- Body of a two-finger gripper; holds drive and finger pivots. 400 a year, IP40.
- Datum: body axis; z from the robot flange's spigot end; x along the opening.
- Flange rim and base plate, both 70 mm, fill z 5 to 15. Screws: radial M3, z 9.4, at −27°, 21°, 69°, 117° from x; six M3 on a 61 mm circle from 30°.
- Drive, entering from below: motor 53 mm across corners; mount wings 64 × 10 mm, top z 85, pushing up with 550 N, M4 at (±28, 78.5).
- Crank bearings 16 × 5 mm, 9.7 mm apart, at (±31.5, 117.5): 500 N per axis. Crank hubs: 8.5 mm radius, 8 mm wide.
- Link pins, 4 mm, at (±14.8, 133.3): 250 N each.
- Top bearing holder, 13.6 × 18.6 mm, z 125.5 to 139.2.
- Palm plate on the head's top, z 141.3: its 6.9 × 18.9 mm tongue fills the gap in the roof, and its two M2.5 screws draw the top bearing holder up against the roof.
- Rear cover behind the axis plane, above z 63.5; M3 at (±27, 129.5), (±28, 92).
- M8 cable gland at 60°, z 22.5; 3 mm light at −90°, z 60.

The drive comes from below and the cranks from behind, so I keep the barrel in one piece and open only the back of the head. Barrel and motor room are turned from 6061 bar; the head, slots and pockets are then milled, and the outside is anodised.

The barrel is 75 mm outside with a 2.5 mm wall. Above the base plate, a ring with a 55 mm opening gives the six base screws their threads and lets the 53 mm motor pass. Bays between those screws let the 64 mm wings through. The wings' pockets end in a roof at z 85, which takes the 550 N directly, so the M4 screws only hold the wings in place.

The finger slots are 9.7 mm wide and clear the crank hubs by 0.5 mm all round and 0.85 mm at each side, which keeps a 1 mm wire out. Their floors stop the open cranks. Front bearing seats and link-pin holes are cut from the split face in one set-up, so the pivot distances do not depend on the cover.

The model, in build123d:

```python
"""Front housing. Barrel, side flats and the head's front in one piece. The drive goes in from below, the cranks from behind"""

import functools
import math
from build123d import *

def polar(start, length, angle, across=0):
    """The point that lies length from start at that angle, and across to the left of that line."""
    c, s = math.cos(math.radians(angle)), math.sin(math.radians(angle))
    return start[0] + length * c - across * s, start[1] + length * s + across * c


ORIGIN = (0, 0)
E = (14.8, 133.3)  # inner link on the housing
LOWER_ANGLE = 22.4
CARRIER_L, CARRIER_ANGLE = 23, -43.4
CRANK_ANGLE = -35
A = polar(E, CARRIER_L, CARRIER_ANGLE)
WRAP_SWING = 79  # the crank swings past the shut pinch when the fingers wrap a bar of 60 mm, the least that they clamp so
ARM_L = 22
ARM_ANGLE = 158
ARM_ROOT = 9
LINK_L = 17
EAR_X = 20
CLIP_D = 6
G = polar(A, ARM_L, ARM_ANGLE)


def nut_height(swing):
    x, z = polar(A, ARM_L, ARM_ANGLE + swing)
    return z - math.sqrt(LINK_L**2 - (EAR_X - x) ** 2)


H = (EAR_X, nut_height(0))
LEAD_IN = 0.3
PRESS = 0.02
PUSH_FIT = 0.01
REAM_ROOM = 0.7
CRANK_FLOAT = 0.05
CORNER_R = 1.7  # inside corners of slots and pockets
TAP_DRILL = {2.5: 2.05, 3: 2.5, 4: 3.3, 8: 6.8}
CLEARANCE = {2.5: 2.9, 3: 3.4, 4: 4.5, 6: 6.6}
COUNTERSINK_D = 6.72  # ISO 10642 M3
FLANGE_T = 0.75
FINGER_W = 20
TONGUE_W = 8
FORK_PLAY = 0.2
FORK_W = TONGUE_W + 2 * FLANGE_T + FORK_PLAY
INNER_R, OUTER_R = 4.5, 4.75
PIN_D = 4
HUB_R = 8.5
BOTTOM_Z, BODY_R, FLARE_Z, FLARE_ANGLE, FLARE_BLEND = 5, 37.5, 73.5, 26, 10
HEAD_Y, SHOULDER_Z, SHOULDER_BLEND, SHOULDER_EDGE = 13, 93, 10, 9
FLAT_X, WAIST_BLEND, LOBE_R, SLOPE_ANGLE, UNDER_ANGLE, TOP_Z, TOP_CORNER, HEAD_EDGE = 38, 8, 10, 47.5, 60, 141.3, 7, 1.5
BULGE, BULGE_SWEEP, BULGE_CROWN, BULGE_BLEND = [(26, 71), (24.5, 95), (19.5, 132)], 200, 13.5, 5.5
FACET_Z, FACET_FOOT = 82, (37.6, 72)  # the side flats turn in toward the barrel
LIGHT_Z, LIGHT_D = 60, 3
COVER_X, COVER_Z, COVER_CORNER, COVER_STEP_Z = 33.2, 63.5, 8.5, 103.5  # the rear housing closes the back of the head
SIDE_SCREW_Z = 9.4
SIDE_SCREW_R = 37.35
SIDE_ANGLES = range(-27, 118, 48)
BASE_D = 70
BASE_Z = 12.5
BASE_T = 2.5
BASE_PCD = 61
BASE_TAP = 7
BASE_DRILL = 8.5
BASE_TOP, BASE_ANGLES = BASE_Z + BASE_T, range(30, 360, 60)
RING_R, RING_Z, BAY_R, BAY_W, BAY_ARC = 27.5, 29.5, 27, 14, 20
ROOM = [(35, RING_Z, 0), (35, 67, 6.5), (22, 80, 6), (22, 97, 0), (17.9, 130, 10.5)]  # radius, height, blend
GLAND_ANGLE = 60
GLAND_Z = 22.5
GLAND_D = 8
GLAND_FACE = 36.8
GLAND_SPOT = 13.5
GLAND_BAY_R = 23
SLOT_X, THROAT, ARM_ROOM_Z, WEB_TIP_X, CLIP_ROOM_Y = 25, 0.5, 129.8, 17.5, 6.2
COVER_SCREWS = [(27, 129.5), (28, 92)]
COVER_TAP = 8
COVER_DRILL = 9.5
MOTOR_Z = 62.5
CRANK_BEARING = (8, 16, 5, 10.6)
BEARING_RELIEF = 13
MOUNT_BLEND = 4.2
WING_X = 32
WING_W = 10
WING_Z = 78
LUG_Z = 85
WING_CORNER = 2.2
WING_SCREW = (28, 78.5)
WING_TAP = 7.5
WING_DRILL = 9.5
SEAT_X = 14
SEAT_Y = 19
SEAT_Z = 125.5
ROOF_Z = 139.2
ROOF_GAP = 7
DOWN = (Align.CENTER, Align.CENTER, Align.MAX)
HANGING = (Align.CENTER, Align.MAX)


def front(point, y):
    """A place at (x, z) on a face that looks toward -y."""
    return Plane((point[0], y, point[1]), z_dir=(0, -1, 0))


def back(point, y):
    return Plane((point[0], y, point[1]), z_dir=(0, 1, 0))


def bottom(point, z):
    return Plane((*point, z), z_dir=(0, 0, -1))


def outward(angle, radius, z):
    """A place on a round face about the body's axis."""
    return Plane((*polar(ORIGIN, radius, angle), z), z_dir=(*polar(ORIGIN, 1, angle), 0))


def both(point):
    return [point, (-point[0], point[1])]


def at(sketch, *points):
    """The sketch's corners at these points."""
    return [v for v in sketch.vertices() if any(math.dist((v.X, v.Y), p) < 0.01 for p in points)]


def hole(place, d, depth, lead=LEAD_IN):
    with Locations(place):
        Cylinder(d / 2, depth, align=DOWN, mode=Mode.SUBTRACT)
        if lead:
            Cone(d / 2, d / 2 + lead, lead, align=DOWN, mode=Mode.SUBTRACT)


def tapped_hole(place, d, thread, drilled):
    hole(place, TAP_DRILL[d], drilled, 0)
    hole(place, d, thread, 0)


def countersunk_hole(place, depth, proud=0):
    """For an M3 screw whose head lies at place; the face may stand proud of it."""
    hole(place.offset(proud), CLEARANCE[3], depth + proud, (COUNTERSINK_D - CLEARANCE[3]) / 2 + proud)


@functools.cache
def skin():
    """The body's outside: a flared cylinder, two shoulders, the head's outline and the bulge."""
    high = TOP_Z + 2
    with BuildPart() as body:
        with BuildSketch(Plane.XZ) as trunk:
            Polygon((0, BOTTOM_Z), (BODY_R, BOTTOM_Z), (BODY_R, FLARE_Z), (BODY_R + (high - FLARE_Z) * math.tan(math.radians(FLARE_ANGLE)), high), (0, high), align=None)
            fillet(at(trunk, (BODY_R, FLARE_Z)), FLARE_BLEND)
        revolve(axis=Axis.Z)
        with BuildSketch(Plane.YZ) as side:
            half = [(HEAD_Y + BODY_R, -1), (HEAD_Y + BODY_R, SHOULDER_Z - BODY_R), (HEAD_Y, SHOULDER_Z), (HEAD_Y, high + 1)]
            Polygon(*half, *[(-y, z) for y, z in reversed(half)], align=None)
            fillet(at(side, *both((HEAD_Y, SHOULDER_Z))), SHOULDER_BLEND)
        extrude(amount=3 * BODY_R, both=True, mode=Mode.INTERSECT)
        fillet([e for e in body.edges() if BOTTOM_Z + 1 < e.bounding_box().min.Z < TOP_Z and abs(e.center().Y) > HEAD_Y - 1 and e.geom_type != GeomType.LINE], SHOULDER_EDGE)
        with BuildSketch(Plane.XZ) as outline:
            upper, lower = polar(A, LOBE_R, 90 - SLOPE_ANGLE), polar(A, LOBE_R, UNDER_ANGLE - 90)
            waist = (FLAT_X, lower[1] - (lower[0] - FLAT_X) * math.tan(math.radians(UNDER_ANGLE)))
            lobe = polar(upper, LOBE_R * math.tan(math.radians(180 - SLOPE_ANGLE - UNDER_ANGLE) / 2), -SLOPE_ANGLE)
            corner = (upper[0] - (TOP_Z - upper[1]) / math.tan(math.radians(SLOPE_ANGLE)), TOP_Z)
            half = [(FACET_FOOT[0], -1), FACET_FOOT, (FLAT_X, FACET_Z), waist, lobe, corner]
            Polygon(*half, *[(-x, z) for x, z in reversed(half)], align=None)
            for point, radius in (waist, WAIST_BLEND), (lobe, LOBE_R), (corner, TOP_CORNER):
                fillet(at(outline, *both(point)), radius)
        extrude(amount=2 * BODY_R, both=True, mode=Mode.INTERSECT)
        rim = [e for e in body.edges() if e.bounding_box().min.Z > FACET_FOOT[1] and (abs(e.center().X) > FACET_FOOT[0] or e.center().Z > waist[1])]
        fillet([e for e in rim if e.geom_type != GeomType.LINE or abs(e.center().Y) > 0.01], HEAD_EDGE)
        with BuildSketch(Plane.XZ) as bulge:
            Polygon((0, BULGE[0][1]), *BULGE, (0, BULGE[-1][1]), align=None)
            fillet(at(bulge, BULGE[2]), BULGE_CROWN)
            fillet(at(bulge, BULGE[1]), BULGE_SWEEP)
        revolve(axis=Axis.Z)
        fillet(body.edges(Select.NEW), BULGE_BLEND)
    return body.part


def room_section():
    """Half section of the room round motor, mount and nut"""
    with BuildSketch() as room:
        Polygon((0, RING_Z), *[(r, z) for r, z, _ in ROOM], (0, ROOM[-1][1]), align=None)
        for r, z, blend in ROOM:
            if blend:
                fillet(at(room, (r, z)), blend)
    return room.sketch


def base_opening(gap=0):
    """The opening between the six base screws; the bay behind the gland is shallow"""
    with BuildSketch() as opening:
        Circle(RING_R - gap)
        for angle in range(0, 360, 60):
            SlotArc(Edge.make_circle(GLAND_BAY_R if angle == GLAND_ANGLE else BAY_R, start_angle=angle - BAY_ARC / 2, end_angle=angle + BAY_ARC / 2), BAY_W - 2 * gap)
    return opening.sketch


def finger_slots():
    """Room for cranks, drive links and inner links; the cranks' lower faces are the open stop."""
    shut, wide = CRANK_ANGLE + WRAP_SWING, ARM_ROOT / 2 + THROAT
    with BuildSketch() as slots:
        under = polar(A, 0, ARM_ANGLE + WRAP_SWING, wide)
        bend = (SLOT_X, under[1] - (under[0] - SLOT_X) * math.tan(math.radians(ARM_ANGLE + WRAP_SWING)))
        over = polar(A, 0, ARM_ANGLE, -wide)
        web = (WEB_TIP_X, over[1] + (WEB_TIP_X - over[0]) * math.tan(math.radians(ARM_ANGLE)))
        floor = polar(E, 0, LOWER_ANGLE, -INNER_R - THROAT)
        floor = (WEB_TIP_X, floor[1] + (WEB_TIP_X - floor[0]) * math.tan(math.radians(LOWER_ANGLE)))
        inner = E[0] - INNER_R - THROAT
        Polygon((0, WING_Z), (SLOT_X, WING_Z), bend, under, over, web, floor, polar(floor, 40, LOWER_ANGLE), (inner, TOP_Z + 5), (inner, ARM_ROOM_Z), (0, ARM_ROOM_Z), align=None)
        fillet(at(slots, bend), 2 * CORNER_R)
        Polygon(polar(A, 0, CRANK_ANGLE, -OUTER_R), polar(A, 20, CRANK_ANGLE, -OUTER_R), polar(A, 20, shut, OUTER_R + THROAT), polar(A, 0, shut, OUTER_R + THROAT), align=None)
        with Locations(A):
            Circle(HUB_R + THROAT)
        mirror(about=Plane.YZ)
    return slots.sketch


def wing_pocket():
    """The motor mount's wings slide up into it from the motor's room"""
    with BuildSketch() as pocket:
        with Locations((0, LUG_Z)):
            RectangleRounded(2 * WING_X, LUG_Z - MOTOR_Z, MOUNT_BLEND, align=HANGING)
    return pocket.sketch


def clip_room():
    """Clears the pins of the drive links between nut and cranks: their heads, ends and clips along their way"""
    reach = CLIP_D / 2 + 1
    with BuildSketch() as room:
        half = [(EAR_X + reach, WING_Z), (EAR_X + reach, H[1]), (G[0] + reach, ARM_ROOM_Z)]
        Polygon(*half, *[(-x, z) for x, z in reversed(half)], align=None)
        fillet(room.vertices(), 2 * CORNER_R)
    return room.sketch


def seat_pocket(room=0):
    """Takes the top bearing's seat and, through the roof, the palm's tongue"""
    with BuildSketch() as pocket:
        with Locations((0, ROOF_Z)):
            RectangleRounded(SEAT_X + 2 * room, ROOF_Z - SEAT_Z + 3, WING_CORNER, align=HANGING)
            Rectangle(ROOF_GAP, 16)
    return pocket.sketch


def cover_outline(gap=0):
    """The rear housing seen from behind: it lies between the side flats, and takes the head's full width above them"""
    half = [(COVER_X - gap, COVER_Z + gap), (COVER_X - gap, COVER_STEP_Z + gap), (2 * BODY_R, COVER_STEP_Z + gap), (2 * BODY_R, 2 * TOP_Z)]
    with BuildSketch() as outline:
        Polygon(*half, *[(-x, z) for x, z in reversed(half)], align=None)
        fillet(at(outline, *both(half[0])), COVER_CORNER - gap)
        fillet(at(outline, *both(half[1])), MOUNT_BLEND + gap)
    return outline.sketch


@functools.cache
def shell():
    with BuildPart() as body:
        add(skin())
        revolve(Plane.XZ * room_section(), Axis.Z, mode=Mode.SUBTRACT)
    return body.part


def front_pockets():
    return {"the fingers' slots": (finger_slots(), FORK_W / 2), "the wings' seats": (wing_pocket(), WING_W / 2), "the link pins' room": (clip_room(), CLIP_ROOM_Y),
            "the top seat's pocket": (seat_pocket(), SEAT_Y / 2)}


def head_inside(pockets, bearing_fit, pin_fit):
    """Pockets, crank bearings' seats and inner pivots, cut toward -y from the split face"""
    for pocket, depth in pockets.values():
        extrude(Plane.XZ * pocket, amount=depth, dir=(0, -1, 0), mode=Mode.SUBTRACT)
    for point in both(A):
        hole(back(point, -FORK_W / 2), CRANK_BEARING[1] + bearing_fit, CRANK_BEARING[2] + CRANK_FLOAT)
        hole(back(point, -FORK_W / 2), BEARING_RELIEF, CRANK_BEARING[2] + 0.5, 0)
    for point in both(E):
        hole(back(point, -FORK_W / 2), PIN_D + pin_fit, (FINGER_W - FORK_W) / 2 + REAM_ROOM)


COVER_SCREW_POINTS = [point for centre in COVER_SCREWS for point in both(centre)]

with BuildPart() as housing:
    add(shell())
    extrude(Plane.XZ * cover_outline(), amount=2 * BODY_R, dir=(0, 1, 0), mode=Mode.SUBTRACT)
    hole(bottom(ORIGIN, BOTTOM_Z), BASE_D, BASE_TOP - BOTTOM_Z)
    extrude(base_opening(), amount=RING_Z + 1, mode=Mode.SUBTRACT)
    head_inside(front_pockets(), PUSH_FIT, -PRESS)
    hole(front((0, LIGHT_Z), -BODY_R), LIGHT_D, BODY_R - RING_R, 0)
    for angle in BASE_ANGLES:
        tapped_hole(bottom(polar(ORIGIN, BASE_PCD / 2, angle), BASE_TOP), 3, BASE_TAP, BASE_DRILL)
    for point in COVER_SCREW_POINTS:
        tapped_hole(back(point, 0), 3, COVER_TAP, COVER_DRILL)
    for point in both(WING_SCREW):
        tapped_hole(back(point, -WING_W / 2), 4, WING_TAP, WING_DRILL)
    for angle in SIDE_ANGLES:  # for the wrist flange
        countersunk_hole(outward(angle, SIDE_SCREW_R, SIDE_SCREW_Z), BODY_R - RING_R, BODY_R - SIDE_SCREW_R)
    hole(outward(GLAND_ANGLE, BODY_R, GLAND_Z), GLAND_SPOT, BODY_R - GLAND_FACE, 0)  # cable gland
    hole(outward(GLAND_ANGLE, BODY_R, GLAND_Z), GLAND_D, BODY_R - RING_R, 0)

result = housing.part
```
